Design the base half of a tube clamp for a drone's motor arms. The arm is a 22 mm carbon tube, and its axis lies 14 mm from the flat face that the saddle is mounted on. The same piece serves at three places on each of six arms: two on the hub's bottom plate, one under the motor's plate. That makes 1,800 a year.

- **Through the plate:** two M3 screws, 30 mm apart across the tube, enter 6 mm from the flat face.
- **From the other clamp half:** two M3 screws on the same centres reach up to 7 mm past the tube's axis.
- **Dowel:** at two of the three places a 2.5 x 6 mm dowel stands in the middle, its end level with the flat face, and enters a hole in the tube. It must not fall out.

The worst-placed clamp takes 124 N across the tube at full thrust. The two halves must pinch the tube, not each other.

Two pairs of screws arrive on the same centres from opposite sides, so I tap each M3 hole right through and let them share it. At the deepest they stop 1 mm apart.

The saddle is milled from 6061-T6 bar, which holds threads well at this size, and anodised for outdoor use. It is 38 mm wide, which leaves 2.5 mm of metal on each side of the threads, and 10 mm along the tube. The split face stops 0.25 mm short of the tube's axis. With a matching half there is a 0.5 mm gap, so the screws squeeze the tube.

Between tube and flat face the crown is 3 mm thick. The dowel's hole passes through it at 2.48 mm, a press fit for the 2.5 mm pin. Every saddle has this hole, used or not, so that one piece fits all three places. Outer corners are rounded 0.5 mm.

The part in build123d (millimetres):

```python
"""Arm saddle."""

from build123d import *

M3 = 3
ARM_D = 22
CLAMP_W, CLAMP_H, CLAMP_T, CLAMP_PITCH = 38, 14, 10, 30
SPLIT = 0.25  # each half stops short of the tube's middle, so that the screws squeeze it; they take 0.5 N m and thread locker
ARM_PIN_D = 2.5
PIN_TIGHT = 0.02


def clamp_half(bore, width, height, thick, pitch, hole):
    """Half of a tube clamp: the tube runs along z, the flat back faces +y."""
    with BuildPart() as half:
        with BuildSketch() as outline:
            with Locations((0, SPLIT)):
                Rectangle(width, height - SPLIT, align=(Align.CENTER, Align.MIN))
            Circle(bore / 2, mode=Mode.SUBTRACT)
            fillet(outline.vertices(), 0.5)
        extrude(amount=thick / 2, both=True)
        with BuildSketch(Plane.XZ):
            with GridLocations(pitch, 0, 2, 1):
                Circle(hole / 2)
        extrude(amount=-height, mode=Mode.SUBTRACT)
    return half.part


with BuildPart() as saddle:
    add(clamp_half(ARM_D, CLAMP_W, CLAMP_H, CLAMP_T, CLAMP_PITCH, M3))
    with BuildSketch(Plane.XZ):
        Circle((ARM_PIN_D - PIN_TIGHT) / 2)
    extrude(amount=-CLAMP_H, mode=Mode.SUBTRACT)

result = saddle.part
```
